- Holds two drone motors at an arm's tip, one facing up and one down, on one axis. Datum: that axis at the arm's mid-height; x points away from the craft.
- Arm: a tube 23 mm wide and 36 mm high inside. Its 3 mm thick cap ends at x = -26 mm and is opened to suit the mount. M2.5 x 6 screws enter from both sides at x = -34, z = ±6.5, through 2.5 mm of wall.
- Upper motor: up to 40 mm across, four M3 screws on a 16 to 25 mm circle, 8 mm shaft clearance. It is screwed on from below.
- Lower motor: comes on a loose 3 mm plate with a 1.35 mm thick tongue at x = 19.9 to 21.4, and M2.5 x 8 screws at x = -23, y = ±9.3.
- Each motor pushes up with 15 N; leads go into the arm.
- 600 a year.

Both motors are screwed on from the side between them, so the mount is an open bridge: a 3 mm upper face, a post at each end, and nothing below until the loose plate goes in. It is 20 mm high, which leaves 14 mm between the upper face and the loose plate.

I mill it from 6061-T6. If the upper face alone carried 30 N at 20 mm, its 25 mm wide end would see about 16 MPa.

The lower plate seats against the posts from below, so the motor's upward push closes the joint. A 1.5 mm slot at the tip takes the tongue, and two M2.5 threads hold the other end, clear of the motor.

A tang 15 mm long passes the cap and enters the tube by 12 mm. It is 22.8 mm wide, with 0.1 mm for glue each side. Its middle is cut out for the leads, leaving two prongs 4.15 mm thick that hold the side screws. A 12 mm passage joins it to the motor space. Slotted holes fit every screw circle asked for.

The part in CadQuery (millimetres):

```python
"""Arm motor mount."""

from math import acos, atan2, cos, degrees, hypot, radians, sin, sqrt, tan
import cadquery as cq

TAP_DRILL = {2.5: 2.05, 3: 2.5, 4: 3.3, 5: 4.2}
M3_CLEAR = 3.2
RUN_OUT = 1.5  # drilled beyond a blind thread
LEAD_IN = 0.4
CORNER = 4.2  # inside corners for an 8 mm cutter
TUBE_WALL = 1
GLUE = 0.1
ARM_W = 25
ROTOR_X = 400
COLLAR_X = 362
COLLAR_L = 12
COLLAR_SCREW_X, COLLAR_SCREW_Z = 366, 6.5
MOUNT_D = 36
MOUNT_SKIN = 3
MOUNT_H = 20
MOUNT_TIP, MOUNT_TIP_W, MOUNT_NECK = 23, 13, 25
MOUNT_GAP, MOUNT_NOTCH = (-20, 20), 12
MOUNT_SHOULDER = COLLAR_X + COLLAR_L - ROTOR_X
MOTOR_PLATE_SCREWS, MOTOR_PLATE_THREAD = ((-23, -9.3), (-23, 9.3)), 5.8  # beside a motor of up to 45 mm
TONGUE_L = 1.5
TONGUE_SLOT = 1.5
TANG_L, TANG_ROUND, TANG_GAP, TANG_ROOT = 15, 2, 14.5, 1
TANG_W = ARM_W - 2 * TUBE_WALL - 2 * GLUE
MOTOR_CIRCLES, MOTOR_CENTRE = (16, 25), 8  # outrunner face: four M3 on 16 to 25 mm circles
MOUNT_HOLE, MOUNT_HOLE_R = 4, 10.5
TIE_X, TIE_SLOT = 16.5, (11, 3)


def polar(radius, angle):
    return radius * cos(radians(angle)), radius * sin(radians(angle))


def touch(point, radius, side):
    """Where a line from the point touches a circle."""
    x, y = point
    return polar(radius, degrees(atan2(y, x) + side * acos(radius / hypot(x, y))))


def blind_thread(point, size, depth):
    """A threaded hole going up from the point, with its drilled end."""
    radius, drill = size / 2, TAP_DRILL[size] / 2
    end = depth + RUN_OUT
    return (
        cq.Workplane("XZ", origin=point)
        .polyline([(0, 0), (radius, 0), (radius, depth), (drill, depth), (drill, end), (0, end + drill / tan(radians(59)))])
        .close()
        .revolve(360, (0, 0, 0), (0, 1, 0))
    )


def mount_body(start, neck):
    """A motor mount: neck, round motor seat and tip, about the rotor's axis."""
    radius = MOUNT_D / 2
    tip_y = MOUNT_TIP_W / 2
    touch_x, touch_y = touch((MOUNT_TIP, tip_y), radius, 1)
    throat = -sqrt(radius**2 - (neck / 2) ** 2)
    return (
        cq.Workplane("XY")
        .moveTo(start, -neck / 2)
        .lineTo(throat, -neck / 2)
        .threePointArc((0, -radius), (touch_x, -touch_y))
        .lineTo(MOUNT_TIP, -tip_y)
        .lineTo(MOUNT_TIP, tip_y)
        .lineTo(touch_x, touch_y)
        .threePointArc((0, radius), (throat, neck / 2))
        .lineTo(start, neck / 2)
        .close()
        .extrude(MOUNT_H / 2, both=True)
        .edges("|Z")
        .filter(lambda e: abs(e.Center().x - throat) < 0.1 or e.Center().x > MOUNT_TIP - 0.1)
        .fillet(CORNER)
    )


def motor_face(height):
    return (
        cq.Workplane("XY")
        .circle(MOTOR_CENTRE / 2)
        .polarArray(sum(MOTOR_CIRCLES) / 4, 45, 360, 4)
        .slot2D((MOTOR_CIRCLES[1] - MOTOR_CIRCLES[0]) / 2 + M3_CLEAR, M3_CLEAR)
        .polarArray(MOUNT_HOLE_R, 0, 360, 4)
        .circle(MOUNT_HOLE / 2)
        .pushPoints([(TIE_X, 0)])
        .slot2D(*TIE_SLOT, 90)
        .extrude(height)
    )


def across(start, end, top, depth, width=2 * MOUNT_D):
    return cq.Workplane("XY", origin=((start + end) / 2, 0, top)).rect(end - start, width).extrude(-depth)


def motor_bay(body, height):
    """Open below: the gap under the upper motor's face, and the seat, threads and tongue slot for the motor plate."""
    start, end, seat = *MOUNT_GAP, MOUNT_SKIN - height / 2
    body = (
        body.cut(across(start, end, -seat, height))
        .cut(across(MOUNT_SHOULDER, end, seat, height))
        .cut(across(end, end + TONGUE_L, seat, TONGUE_SLOT))
        .cut(motor_face(height))
    )
    for x, y in MOTOR_PLATE_SCREWS:
        body = body.cut(blind_thread((x, y, seat), 2.5, MOTOR_PLATE_THREAD))
    return body


tang = (
    cq.Workplane("YZ", origin=(MOUNT_SHOULDER - TANG_L, 0, 0))
    .rect(TANG_W, MOUNT_H)
    .extrude(TANG_L)
    .edges("|X")
    .fillet(TANG_ROUND)
    .faces("<X")
    .chamfer(LEAD_IN)
)

mount_notch = across(MOUNT_SHOULDER - TANG_L / 2, MOUNT_GAP[0], MOUNT_H / 2 - MOUNT_SKIN, MOUNT_H, MOUNT_NOTCH)

tang_window = (
    cq.Workplane("XY", origin=(MOUNT_SHOULDER - TANG_ROOT - TANG_L, 0, 0))
    .rect(2 * TANG_L, TANG_GAP)
    .extrude(MOUNT_H, both=True)
    .edges("|Z")
    .fillet(CORNER)
)

collar_holes = (
    cq.Workplane("XZ")
    .pushPoints([(COLLAR_SCREW_X - ROTOR_X, s * COLLAR_SCREW_Z) for s in (-1, 1)])
    .circle(2.5 / 2)
    .extrude(TANG_W / 2, both=True)
)

mount = mount_body(MOUNT_SHOULDER, MOUNT_NECK).union(tang)
mount = motor_bay(mount, MOUNT_H)
mount = mount.cut(mount_notch).cut(tang_window).cut(collar_holes)

result = mount
```
